A toy footballer's kicking leg hangs on this piece, which passes the 3.4 N m of its hardest stop into the hip spindle; 20,000 are needed a year. Measured outward from the doll's middle along the hip axis, the spindle is 8 mm thick with flats 5.5 mm apart that face fore and aft, ends at 51 mm and has a 2 mm spring pin (ISO 8752) through the flats at 30 mm, while a lever occupies it up to 20.25 mm. The thigh's flat wall starts at 39 mm and, with a steel plate behind it, is 4 mm thick; both have a 15.3 mm hole on the axis, and M3 studs stand out 20 mm above the axis and 9 mm below it, 9 mm to each side.

Spindle and thigh are joined by one zinc die casting: a sleeve, a flange and a hub. Casting gives all three at once, and only the seat is broached and the pin's hole drilled.

The torque goes through the flats. Flange and hub grip them over 14.5 mm, from 36.5 to 51 mm. With 3.4 N m that is about 29 MPa on the loaded halves of the flats, which zinc can bear. The hub is 15 mm thick, so it also centres the leg in the thigh's hole.

The flange is 2.5 mm thick and follows the three studs with a 4.5 mm margin.

The sleeve is meant to carry no torque: it fills the distance to the lever and clears the spindle, so it can be thin. Its hole must leave the pin play, to keep the torque off it: the pin only stops the leg from sliding off. A 2.2 mm hole would not surely do so, because a 2 mm spring pin measures 2.3 to 2.4 mm free, and its ends open again beyond the spindle. The sleeve also moves about 0.05 mm round the spindle before the flats bear, and 0.03 mm across it, and the holes in sleeve and spindle may be drilled 0.1 mm out of line. This asks for 2.4 + 2 x (0.05 + 0.03 + 0.1) = 2.76 mm, so the hole is drilled 2.8 mm. A 1.5 mm fillet joins sleeve and flange.

The part in build123d (millimetres):

```python
"""Hip shaft."""

import math
from build123d import *

def bearing(a, b):
    """The direction from a to b, in degrees."""
    return math.degrees(math.atan2(b[1] - a[1], b[0] - a[0]))


THIGH_FACE = 39
KICKING_STUDS = ((0, 20), (9, -9), (-9, -9))            # the third, behind the second
M3_CLEAR = 3.4
BACKING_EDGE = 4.5
ZINC_DRAFT = 1
FLANGE_T = 2.5
SPINDLE_D = 8
SPINDLE_FLATS = 5.5
JOURNAL_PLAY = 0.07
SPINDLE_SPAN = (-29.6, 51)
BROACH_STOCK = 0.3
HUB_PLAY = 0.06
SLEEVE_D = 9.7
SLEEVE_BORE = 8.1
LEVER_SPAN = (16.75, 20.25)
CROSS_PIN_Z = 30
CROSS_PIN_CLEAR = 2.8           # the spring pin's ends open to as much as 2.4
DRIVE_HUB_D = 15


def post(at, way, d, length, draft=0.0):
    """A round post or hole from a place along a way, which narrows by its draft."""
    plane, tip = Plane(at, z_dir=way), d / 2 - length * math.tan(math.radians(draft))
    return Solid.make_cone(d / 2, tip, length, plane) if draft else Solid.make_cylinder(d / 2, length, plane)


def backing_outline(studs):
    """Round the outermost studs."""
    with BuildSketch() as plate:
        Polygon(*sorted(studs, key=lambda p: bearing([sum(v) / len(studs) for v in zip(*studs)], p)), align=None)
        offset(amount=BACKING_EDGE)
    return plate.face()


def two_flats(grow=0.0):
    """The spindle's section where it drives a hub. The flats face fore and aft, so its full depth bears a sideways push on the leg."""
    with BuildSketch() as seat:
        Circle((SPINDLE_D - JOURNAL_PLAY + grow) / 2)
        Rectangle(SPINDLE_FLATS + grow, 2 * SPINDLE_D, mode=Mode.INTERSECT)
    return seat.face()


def hip_shaft_casting():
    """Sleeve, flange and hub. The sleeve clears the spindle: only flange and hub sit on its flats."""
    neck, end = THIGH_FACE - FLANGE_T, SPINDLE_SPAN[1]
    with BuildPart() as shaft:
        with BuildSketch(Plane.XY.offset(THIGH_FACE)):
            add(backing_outline(KICKING_STUDS))
        extrude(amount=FLANGE_T, dir=(0, 0, -1), taper=2)
        add(post((0, 0, LEVER_SPAN[1]), (0, 0, 1), SLEEVE_D, neck - LEVER_SPAN[1], -0.6))
        fillet(shaft.edges().filter_by(GeomType.CIRCLE).filter_by(lambda e: 4.6 < e.radius < 5.2 and abs(e.center().Z - neck) < 0.01), 1.5)
        add(post((0, 0, THIGH_FACE), (0, 0, 1), DRIVE_HUB_D, end - THIGH_FACE, ZINC_DRAFT))
        chamfer(shaft.edges().group_by(Axis.Z)[-1], 0.8)
        add([post((*at, neck), (0, 0, 1), M3_CLEAR + 0.2, FLANGE_T, 2) for at in KICKING_STUDS], mode=Mode.SUBTRACT)
        add(post((0, 0, neck), (0, 0, -1), SLEEVE_BORE, neck - LEVER_SPAN[1], -0.55), mode=Mode.SUBTRACT)
        with BuildSketch(Plane.XY.offset(end)):
            add(two_flats(-BROACH_STOCK))
        extrude(amount=neck - end, taper=0.7, mode=Mode.SUBTRACT)
    return shaft.part


with BuildPart() as shaft:
    add(hip_shaft_casting())
    with BuildSketch(Plane.XY.offset(LEVER_SPAN[1])):
        add(two_flats(HUB_PLAY))
    extrude(amount=SPINDLE_SPAN[1] - LEVER_SPAN[1], mode=Mode.SUBTRACT)
    add(post((-10, 0, CROSS_PIN_Z), (1, 0, 0), CROSS_PIN_CLEAR, 20), mode=Mode.SUBTRACT)

result = shaft.part
```
